A driverless forklift follows magnets set in the floor. At each end of the truck one sensor reads them, and this part holds it.

- The sensor weighs 150 g. Its flange is 114 × 36 × 6 mm, with two 6.6 mm holes 96 mm apart. Its body above the flange is 76 mm long.
- It looks straight down, on the truck's centre line, with its underside 41 mm above the floor.
- The truck's skirt is an upright 10 mm steel plate whose lower edge is 110 mm above the floor. The sensor's middle lies 20 mm behind the skirt's inner face.
- Nothing may hang lower than 30 mm above the floor.
- The part must not disturb the magnets' field, nor cover the sensor's view.
- It has to stand knocks from litter on the floor.
- The sensor is fitted and changed from above.
- 120 are needed a year.

The sensor has to hang below the skirt without steel that draws the field aside. That rules out mild steel; austenitic 304 is practically non-magnetic.

A strip 40 mm wide and 6 mm thick is laser cut and bent twice into a U, 190 mm wide and 125 high, with an inside radius of 12. Its underside lies 35 mm above the floor, so the sensor on its 6 mm floor sits at 41.

The legs reach 160 mm above the floor and so lap the skirt by 50 mm. Their front edges are welded there. The 40 mm width puts the sensor's middle 20 mm behind the skirt.

Inside, the U is 178 mm wide, which leaves 32 mm at each end of the flange and keeps it off the bends. A 76 × 24 mm window lies under the sensor's body. Two M6 threads, 96 mm apart, are tapped straight into the strip, so no nuts hang toward the floor.

The part in build123d (millimetres):

```python
"""Reader stirrup."""

from functools import cache
from math import acos, sin, tan
from build123d import *

ENCODER_PITCH = 96
CUT, BASE = Mode.SUBTRACT, (Align.CENTER, Align.CENTER, Align.MIN)


def outline(*corners):
    """A face through corners (x, y) or (x, y, radius)."""
    points, runs = [Vector(*c[:2]) for c in corners], []
    for k, corner in enumerate(corners):
        here = points[k]
        back, on = (points[k - 1] - here).normalized(), (points[(k + 1) % len(points)] - here).normalized()
        if len(corner) > 2 and corner[2]:
            r, half = corner[2], acos(back.dot(on)) / 2
            runs.append((here + back * (r / tan(half)), here + (back + on).normalized() * (r / sin(half) - r), here + on * (r / tan(half))))
        else:
            runs.append((here,))
    edges = []
    for run, following in zip(runs, runs[1:] + runs[:1]):
        if len(run) > 1:
            edges.append(Edge.make_three_point_arc(*run))
        if (run[-1] - following[0]).length > 1e-6:
            edges.append(Edge.make_line(run[-1], following[0]))
    face = Face(Wire(edges))
    return face if face.normal_at().Z > 0 else -face


def both(*corners):
    """The right half's corners, followed by their mirror images."""
    return [*corners, *((-c[0], *c[1:]) for c in reversed(corners))]


def oblong(x0, x1, y0, y1, r=0):
    return outline((x0, y0, r), (x1, y0, r), (x1, y1, r), (x0, y1, r))


def window(at, w, h, r):
    return oblong(at[0] - w / 2, at[0] + w / 2, at[1] - h / 2, at[1] + h / 2, r)


def folded(path, t, r):
    """The section of a sheet bent along a path with inside radius r; the metal lies left of the path."""
    points = [Vector(*p) for p in path]
    ways = [(b - a).normalized() for a, b in zip(points, points[1:])]
    near, far = [], []
    for point, a, b in zip(points, ways[:1] + ways, ways + ways[-1:]):
        turn = round(a.cross(b).Z, 6)
        other = point + Vector(-a.Y - b.Y, a.X + b.X) * (t / (1 + a.dot(b)))
        near.append((point.X, point.Y, turn and r + t * (turn > 0)))
        far.append((other.X, other.Y, turn and r + t * (turn < 0)))
    return outline(*near, *reversed(far))


def rounds(d, z0, z1, points=((0, 0),), on=Plane.XY, mode=Mode.ADD):
    with Locations(*(on.location * Pos(x, y, z0) for x, y in points)):
        Cylinder(d / 2, z1 - z0, align=BASE, mode=mode)


def holes(d, z0, z1, points=((0, 0),), on=Plane.XY):
    rounds(d, z0, z1, points, on, CUT)


@cache
def make_reader_stirrup():
    """Of stainless steel, which leaves the floor magnets' field alone; the sensor looks through its window. z = 0 is its underside, 35 above the floor."""
    with BuildPart() as p:
        extrude(Plane.XZ * folded([(-95, 125), (-95, 0), (95, 0), (95, 125)], 6, 12), 20, both=True)
        extrude(window((0, 0), 76, 24, 5), 6, mode=CUT)
        holes(6, 0, 6, both((ENCODER_PITCH / 2, 0)))
    return p.part


result = make_reader_stirrup()
```
